A serving robot's left arm is a hollow cover, bent at the elbow, split lengthwise into an outer and an inner half. Design the inner one, from armpit to fingertips.

The seam is an upright plane, 176 mm from the body's axis. Its outline, as y (forward is minus) and height above the floor:

- front and upper edge: (−61, 1035), (−59, 944), (−76, 918), (−160, 912), (−298, 911)
- rear and lower edge: (38, 1035), (29, 915), (−30, 846), (−160, 857), (−298, 861)
- fingertip: (−352, 890)

At 1,035 high it meets the shoulder's underside, which rises by up to 2 mm towards front and rear, with a small gap. The torso's side stands 45 mm inward of the seam at 1,020 and 60 mm at 975.

A steel tube inside carries the tray. It lies wholly on the outer half's side, so your part bears only its own weight and the hands of curious guests. It is wiped daily and seen from close by. 600 a year.

With the tube on the other side of the seam, this half is a pure skin. ABS sheet, vacuum formed with a 3 mm wall and painted, is stiff enough to be gripped.

It is drawn off its mould towards the body, so each section may only narrow from the seam inwards. Sections a little fuller than an ellipse do that and still look like an arm.

The depth is 34 mm at the armpit, which leaves about 11 mm to the torso at 1,020 mm. It slims to 22 mm at the wrist and grows again to 27 mm at the hand, so that the forearm doesn't look like a pipe. The fingertip closes in a dome, with no open end to trim.

The only open end is at the armpit. It is cut level, about 0.5 mm under the shoulder's lowest line, so the two shells don't grind on each other. The long rim stands 0.08 mm back from the seam for the adhesive.

CAD program (CadQuery, mm):

```python
"""Left arm inner. x = 0 is the seam, and the body's axis lies at x = -176; y and z are as in the brief."""

import math
import cadquery as cq

WALL = 3  # formed ABS
DRAFT = 2
SEAM = 0.08
ARMPIT_Z = 1035
ARM_ROWS = [(-63, 1150, 50, 1150, 38, 66, 2.2), (-64, 1100, 46, 1100, 38, 52, 2.2), (-61, ARMPIT_Z, 38, ARMPIT_Z, 37, 34, 2.2),
            (-58, 975, 32, 970, 36, 33, 2.2), (-59, 944, 29, 915, 36, 33, 2.2), (-64, 927, 15, 868, 36, 33, 2.2),
            (-76, 918, -30, 846, 36, 33, 2.2), (-98, 914, -88, 847, 36, 31, 2.2), (-160, 912, -160, 857, 35, 26, 2.2),
            (-215, 911, -215, 864, 34, 22, 2.3), (-260, 911, -260, 862, 40, 25, 2.4), (-298, 911, -298, 861, 42, 27, 2.4)]
SHOULDER_RISE, HAND_TIP, HAND_TIP_Z = 59, 54, 890
ARMPIT_GAP = 0.4


def running(steps):
    """The distance run at the start and after each step."""
    run = [0]
    for step in steps:
        run.append(run[-1] + step)
    return run


def step_at(run, s):
    """The index of the step in which the distance s falls."""
    return min(sum(r <= s for r in run), len(run) - 1) - 1


def blended(rows, count, sizes):
    """Rows at even steps on curves through the given ones; the first sizes of a row measure the step."""
    steps = [math.dist(a[:sizes], b[:sizes]) for a, b in zip(rows, rows[1:])]
    rates = [[(v - u) / h for u, v in zip(a, b)] for a, b, h in zip(rows, rows[1:], steps)]
    slopes = [rates[0], *([2 * p * q / (p + q) if p * q > 0 else 0 for p, q in zip(a, b)] for a, b in zip(rates, rates[1:])), rates[-1]]
    run, out = running(steps), []
    for i in range(count):
        s = run[-1] * i / (count - 1)
        k = step_at(run, s)
        t, h = (s - run[k]) / steps[k], steps[k]
        out.append([(1 + 2 * t) * (1 - t) ** 2 * a + t * (1 - t) ** 2 * h * p + t * t * (3 - 2 * t) * b + t * t * (t - 1) * h * q
                    for a, b, p, q in zip(rows[k], rows[k + 1], slopes[k], slopes[k + 1])])
    return out


def arch(a, b, depth, fullness, count):
    """Points on half a section from rim a to rim b, depth (a vector) high. Full sections lean in by the draft."""
    half = (b - a).Length / 2
    lean, flat = math.tan(math.radians(DRAFT)) * min(fullness - 2, 1) * depth.Length / half, []
    for k in range(401):
        t = k * math.pi / 400
        rise = math.sin(t) ** (2 / fullness) if 0 < k < 400 else 0
        flat.append((-(1 - lean * rise) * math.copysign(abs(math.cos(t)) ** (2 / fullness), math.cos(t)), rise))
    run = running(math.hypot((q[0] - p[0]) * half ** 0.5, (q[1] - p[1]) * depth.Length ** 0.5) for p, q in zip(flat, flat[1:]))
    points = []
    for k in range(count):
        s = run[-1] * k / (count - 1)
        i = step_at(run, s)
        u, v = (p + (q - p) * (s - run[i]) / (run[i + 1] - run[i]) for p, q in zip(flat[i], flat[i + 1]))
        points.append((a + b) * 0.5 + (b - a) * (0.5 * u) + depth * v)
    return points


def under_skin(skin, pull, inset):
    """The grid of points that lies inset under a skin with closed ends; it runs a little past the parting."""
    grid = []
    for k, row in enumerate(skin):
        before, after, last = skin[max(k - 1, 0)], skin[min(k + 1, len(skin) - 1)], len(row) - 1
        way = (row[-1] - row[0]).cross(pull).dot(after[0] + after[-1] - before[0] - before[-1])
        inner = [p + (row[min(i + 1, last)] - row[max(i - 1, 0)]).cross(after[i] - before[i]).normalized() * (inset * math.copysign(1, way))
                 for i, p in enumerate(row)]
        for i in (0, -1):
            inner[i] = inner[i] - pull * ((inner[i] - row[i]).dot(pull) + 0.5)
        grid.append(inner)
    for k, near in ((0, 1), (-1, -2)):
        out = (skin[k][-1] - skin[k][0]).cross(pull).normalized()
        out = out * math.copysign(1, out.dot(skin[k][0] + skin[k][-1] - skin[near][0] - skin[near][-1]))
        level = skin[k][0].dot(out) - inset
        grid[k] = [p + out * (level - p.dot(out)) for p in grid[k]]
    return grid


def half_body(sections, pull, count, inset=0):
    """A smooth solid on one side of a parting plane, through sections (rim, rim, depth, fullness); with inset, the room inside it."""
    grid = [arch(cq.Vector(a), cq.Vector(b), pull * depth, fullness, count) for a, b, depth, fullness in sections]
    if inset:
        grid = under_skin(grid, pull, inset)
    return cq.Solid.makeLoft([
        cq.Wire.assembleEdges([cq.Edge.makeSpline(row, parameters=list(range(count))), cq.Edge.makeLine(row[-1], row[0])])
        for row in grid
    ])


def dome(row, reach, middle):
    """Rows that close an end of the arm, from its tip to the row."""
    return [(*(m + (v - m) * f + d * math.sqrt(1 - f * f) for v, m, d in zip(row[:4], middle * 2, reach * 2)), row[4] * f, row[5] * f, 2 + (row[6] - 2) * f)
            for f in (0.2, 0.3, 0.42, 0.55, 0.7, 0.82, 0.92, 0.98)]


def arm_body(inset=0):
    """The inner half of the left arm."""
    top, tip = ARM_ROWS[0], ARM_ROWS[-1]
    rows = blended([*dome(top, (0, SHOULDER_RISE), (0, top[1])), *ARM_ROWS, *dome(tip, (-HAND_TIP, 0), (tip[0], HAND_TIP_Z))[::-1]], 80, 6)
    sections = [((0, *r[0:2]), (0, *r[2:4]), r[5], r[6]) for r in rows]
    return cq.Workplane(obj=half_body(sections, cq.Vector(-1, 0, 0), 13, inset))


def make_left_arm_inner():
    # Rims square to the axes, at the seam and under the armpit
    room = (
        cq.Workplane("XY", origin=(-SEAM, -100, ARMPIT_Z - ARMPIT_GAP - SEAM))
        .box(200, 800, 400, centered=(False, True, False))
        .translate((-200, 0, -400))
    )
    return arm_body().intersect(room).cut(arm_body(WALL))


result = make_left_arm_inner()
```
